Each end of a robot's carriage is finished by a thin folded steel cap, and a block on either side has to hold it. From the carriage's end face, its centreline and the base's underside, the carriage has an M3 thread 71 mm out and 87 mm up; the cap's side wall is 85 mm out with a hole for an M3 screw 21 mm along and 80.5 mm up, its front wall is 38 mm along, and its top is 93.5 mm up. Screw heads on the base pass below at up to 72.7 mm, and a fixed cover lies closer in than 56 mm; the load is only the cap's own weight and knocks, and 600 blocks a year are needed, for left and right, front and back.

The load is small, and the block moves close over screws and covers, so acetal suits it: it is light, taps well and doesn't scratch what it might touch. It is milled from bar.

The block is 36 mm long, 28 mm wide and 18.5 mm high. It fills the width from 57 to 85 mm out, so the cap's side wall lies flat against it. From 74 to 92.5 mm up, it clears the heads below and the cap's top by about 1 mm, and its front end stays 2 mm behind the front wall.

One M3 screw runs lengthwise into the carriage. Its head is sunk 30 mm deep, leaving 6 mm of plastic under it, so a 12 mm screw is enough. The cap's M3 thread is cut in both sides, 8 mm deep. One block therefore serves all four corners.

CAD program (build123d, mm):

```python
"""X end block.

x runs outward from the carriage's end face. y = 0 is the block's middle, 71 mm out from the carriage's centreline,
and z = 0 is the block's underside, 74 mm up from the base's underside.
"""

import math
from types import SimpleNamespace as Sizes
from build123d import *

PITCH = {3: 0.5, 4: 0.7, 5: 0.8, 6: 1.0}  # ISO 261 coarse
CLEARANCE = {3: 3.4, 4: 4.5, 5: 5.5, 6: 6.6, 8: 9.0}  # ISO 273 medium
COUNTERBORE = {3: 6.0, 4: 8.0, 5: 9.5, 6: 11.0}
DOWEL_SLOT = Sizes(longer=2, wider=0.02)  # than its dowel, which it stops from turning about the other one
RUN_OUT = 3  # pitches of drilled hole under a blind thread
LEAD_IN = 0.5
INSIDE_R = 5.5  # milled inside corners
GREASE_NIPPLE_D = 6  # thread, major diameter
GREASE_NIPPLE_DEEP = 5.5  # length of the thread
NIPPLE_M6 = Sizes(name="Grease nipple M6", thread=GREASE_NIPPLE_D, stud=GREASE_NIPPLE_DEEP, port=7.5)  # DIN 71412 A
GUIDE_20 = Sizes(
    name="20, standard", load=17.8, rail_w=20, rail_h=17.5, waist=14.6, pitch=60, screw=5, hole=6, head=9.5, sink=8.5,
    height=30, gap=4.6, width=44, length=77.5, steel=50.5, holes=(36, 32), deep=6, ports=(0,), port_z=23.5, nipple=NIPPLE_M6, grams=300, grams_mm=2.21)
SCREW_20 = Sizes(
    d=20, lead=20, load=11.1, end=12, grams_mm=2.15, nut_d=39, nut_l=52, flange_d=62, flange_t=10, flats=41, circle=50, bolt=5,
    nut_grams=382, fixed="7002", floating="6002", spacer=(20, 6), lock_nut=(25, 22))
MOTOR_80 = Sizes(
    frame=80, watts=750, torque=2.39, amps=4.7, brake=2.5, grams=2800, flange=80, flange_t=7, body=72, length=162,
    cap=(40, 32), spigot=70, circle=90, bolt=6, shaft=(19, 35))
COUPLING_44 = Sizes(d=44, hub=17, discs=4, bolt=(4, 14), bolt_at=15, seat=4.5, grams=140)
BUFFER_16 = Sizes(d=16, stud=5, length=20, post=10)
END_CAP_GRIP = 6  # plastic under the head of the lengthwise screw into the carriage
X_END_BLOCK = Sizes(length=36, low=74, high=92.5, screw_at=21, screw_z=80.5)
X_FLAG = Sizes(width=58, holes=48, step=6.5, plate=38, tongue=50.5, tongue_w=10)
X_LIMIT_FLAG = Sizes(**vars(X_FLAG) | {"tongue_w": 30})  # on the far side
X = Sizes(
    name="X", length=1082, width=170, height=70, groove=38.5, axis=41, motor=MOTOR_80, drive_t=10, idle_t=15,
    cover_screws=[18 + 245 * k for k in range(5)], strip=(25, 10, 148), strip_screw=5, flag=X_LIMIT_FLAG, flag_z=89,
    slider_at=-605, slider_l=162, wing=57, wing_t=6, head=73, top=95, cap_l=39, cap_z=87,
    travel=(-336, 414), home=1, screw=SCREW_20, shoulder=-70, coupling=COUPLING_44,
    guide=GUIDE_20, rails=(-52, 52), rail_l=970, rail_at=-566, rail_bolt=18, seat=10, blocks=81, block_bolt=12,
    floor=2.5, rib=41.5, end_screw=56, end_dowel=47, port_at=-8.5, lip=(4, 4),
    deck=52, tunnel=(21, 61.5), hump=(26, 65), table=(6, 81, 152), table_dowel=(5, 0, 152),
    nut_side=-1, bracket_t=10, bracket=[(28, 18), (28, 41, INSIDE_R), (73, 41), (73, 58), (36, 58, INSIDE_R), (28, 64)],
    bracket_bolt=(5, 20), bracket_screws=[(37, 46), (48, 46)], bearing_cap=(50, 40), cap_screws=(4, 39, 28),
    buffer=BUFFER_16, drive_buffer=(34.5, 46), idle_buffer=(62, 49.5))
X.at = Pos(-X.slider_at, 0, 0)
X.fixed, X.moving = "frame", "x carriage"
DOWN = (Align.CENTER, Align.CENTER, Align.MAX)
WAYS = {"+X": (1, 0, 0), "-X": (-1, 0, 0), "+Y": (0, 1, 0), "-Y": (0, -1, 0), "+Z": (0, 0, 1), "-Z": (0, 0, -1)}
BOTH = (-1, 1)


def profile(corners, plane=Plane.XY):
    """The sketch of an outline whose corners are (x, y) or (x, y, radius)."""
    with BuildSketch(plane) as sketch:
        with BuildLine():
            Polyline(*[c[:2] for c in corners], close=True)
        make_face()
        for radius in sorted({c[2] for c in corners if len(c) > 2}):
            spots = [c[:2] for c in corners if c[2:] == (radius,)]
            fillet([v for v in sketch.vertices() if any(math.dist(s, (v.X, v.Y)) < 1e-6 for s in spots)], radius)
    return sketch.sketch


def rounded(corners, radius):
    return [c if len(c) > 2 else (*c, radius) for c in corners]


def rectangle(x0, x1, y0, y1, radius=0):
    corners = [(x0, y0), (x1, y0), (x1, y1), (x0, y1)]
    return rounded(corners, radius) if radius else corners


def holes(kind, d, depth, face, at, through=False, head=0, sink=0, slot=False):
    """Like holes whose mouths lie at the given points of a face. kind: drill, tap, ream, mill (a recess) or bore (an H7 seat)."""
    return Sizes(kind=kind, d=d, depth=depth, face=face, at=at, through=through, head=head, sink=sink, slot=slot)


def dowel_slot(h):
    """The outline to which the second of two dowel holes is drawn out, in line with the first."""
    (first, _, _), (x, y, _) = h.at
    width, length = h.d + DOWEL_SLOT.wider, h.d + DOWEL_SLOT.longer
    return Sizes(centre=(x, y), width=width, length=length, turn=90 if first == x else 0)


def clearance(size, depth, face, at, grip=None):
    """Through holes for screws, counterbored where they are to leave a grip under the head."""
    return holes("drill", CLEARANCE[size], depth, face, at, True, *((COUNTERBORE[size], depth - grip) if grip else ()))


def cut_holes(table):
    """Cuts a table of holes into the part that is being built."""
    for h in table.values():
        with Locations(*[Plane(p, z_dir=WAYS[h.face]).location for p in h.at]):
            Cylinder(h.d / 2, h.depth, align=DOWN, mode=Mode.SUBTRACT)
            if h.head:
                Cylinder(h.head / 2, h.sink, align=DOWN, mode=Mode.SUBTRACT)
            if h.kind == "tap" and not h.through:
                Cylinder((h.d - PITCH[h.d]) / 2, h.depth + RUN_OUT * PITCH[h.d], align=DOWN, mode=Mode.SUBTRACT)
            if h.kind == "bore":
                Cone(h.d / 2, h.d / 2 + LEAD_IN, LEAD_IN, align=DOWN, mode=Mode.SUBTRACT)
        if h.slot:
            slot = dowel_slot(h)
            with BuildSketch(Plane.XY.offset(h.at[1][2])) as outline:
                with Locations(slot.centre):
                    SlotOverall(slot.length, slot.width, rotation=slot.turn)
            extrude(outline.sketch, h.depth, dir=-Vector(WAYS[h.face]), mode=Mode.SUBTRACT)


X_END_BLOCK_W = X.width / 2 - X.wing
X_END_BLOCK_OUTLINE = rectangle(0, X_END_BLOCK.length, -X_END_BLOCK_W / 2, X_END_BLOCK_W / 2, 1)


def x_end_block_holes():
    b = X_END_BLOCK
    table = {"screw hole": clearance(3, b.length, "+X", [(b.length, 0, X.cap_z - b.low)], END_CAP_GRIP)}
    for s, face in zip(BOTH, ("-Y", "+Y")):
        table[f"cap screw {face}"] = holes("tap", 3, 8, face, [(b.screw_at, s * X_END_BLOCK_W / 2, b.screw_z - b.low)])
    return table


outline = X_END_BLOCK_OUTLINE
t = X_END_BLOCK.high - X_END_BLOCK.low
table = x_end_block_holes()

with BuildPart() as part:
    extrude(profile(outline), t, dir=WAYS["+Z"])
    cut_holes(table)

result = part.part
```
